At the end of a lift arm a wire rope turns from level to plumb over a sheave. Two side pieces carry the sheave's axle beyond the arm's end; design one that fits either side. Measure along the arm from its elbow axis, and up from its top face.

- Arm: steel box 80 wide, 120 deep, ending at 1,330. The side pieces lie against its flanks.
- Axle: 20 mm, at 1,430 and +20. The sheave is 150 mm across; a rope guard round it reaches 80 mm from the axle.
- A cross plate between the side pieces holds that guard, at 1,510 to 1,515, from −20 to +94.
- A level plate with the rope's exit hangs underneath: top face at −64, starting at 1,418.
- Signal cable: clips with M4 screws at (1,345, −20) and (1,470, −32).

The rope pulls with 829 N both back and down. 400 a year.

The axle sees 829 × √2 = 1.17 kN, so each cheek carries 0.59 kN. In a plate this deep that is only a few MPa. The 5 mm thickness serves the welds and the M4 clip threads, not strength.

It is a flat piece of S235, laser cut in one pass and tumbled. It laps the arm's flank by 74 mm, over its full depth, for a long weld. The top edge at +102 just covers the guard, which reaches +100, and the nose at 1,520 stands 5 mm past the cross plate. Below 0 the front edge slopes back at 45°, so the cross plate's lowest 10 to 15 mm stand free of the cheek; the 100 mm or so above them take its weld. A level edge at −64 gives the lower plate its seat.

The axle hole is 20.3 mm, so the axle still pushes through both cheeks after welding. Being flat, the same piece serves left and right.

The part in build123d (millimetres):

```python
"""Tip cheek, drawn lying flat: x runs along the arm from the elbow axis, y up from the arm's top face, z through the plate."""

from build123d import *

OUTER_REACH = 1500
B6204 = (20, 47, 14, 28.6)
PLATE_T = 5
OUTER_H = 120
TUBE_END = 1330
TIP_R = 70
TIP_Z = 20
TIP_X = OUTER_REACH - TIP_R
CHEEK_START, CHEEK_NOSE, CHEEK_TOP, CHEEK_CHIN, CHEEK_CROWN, CHEEK_THROAT = 1256, 1520, 102, -64, 1393, 1413
CHEEK_CLIPS = [(1345, -10), (1470, -22)]
CLIP_TAB = 10
PZ = (0, 0, 1)
DOWN = (Align.CENTER, Align.CENTER, Align.MAX)
CUT = Mode.SUBTRACT


def spot(x, y, z, out=PZ):
    """A place on a face, looking out of it: a screw stands there, a hole goes in there."""
    return Location(Plane((x, y, z), z_dir=out))


def spots(points, z, out=PZ):
    return [spot(x, y, z, out) for x, y in points]


def outline(*corners):
    """A closed sketch through (x, y) or (x, y, corner radius)."""
    with BuildSketch() as sketch:
        with BuildLine():
            Polyline(*[c[:2] for c in corners], close=True)
        make_face()
        for x, y, r in (c for c in corners if len(c) > 2):
            fillet(sketch.vertices().sort_by_distance((x, y, 0))[0], r)
    face = sketch.face()
    return face if face.normal_at().Z > 0 else -face


def holes(d, depth, places):
    with Locations(*places):
        Cylinder(d / 2, depth, align=DOWN, mode=CUT)


with BuildPart() as part:
    extrude(outline((CHEEK_START, 0), (CHEEK_START, -OUTER_H), (TUBE_END + 4, -OUTER_H, 10), (CHEEK_THROAT, CHEEK_CHIN, 10), (CHEEK_NOSE + CHEEK_CHIN, CHEEK_CHIN, 5), (CHEEK_NOSE, 0, 8), (CHEEK_NOSE, CHEEK_TOP, 8), (CHEEK_CROWN, CHEEK_TOP, 40)), PLATE_T)
    holes(B6204[0] + 0.3, PLATE_T, [spot(TIP_X, TIP_Z, PLATE_T)])
    holes(4, PLATE_T, spots([(x, z - CLIP_TAB) for x, z in CHEEK_CLIPS], PLATE_T))

result = part.part
```
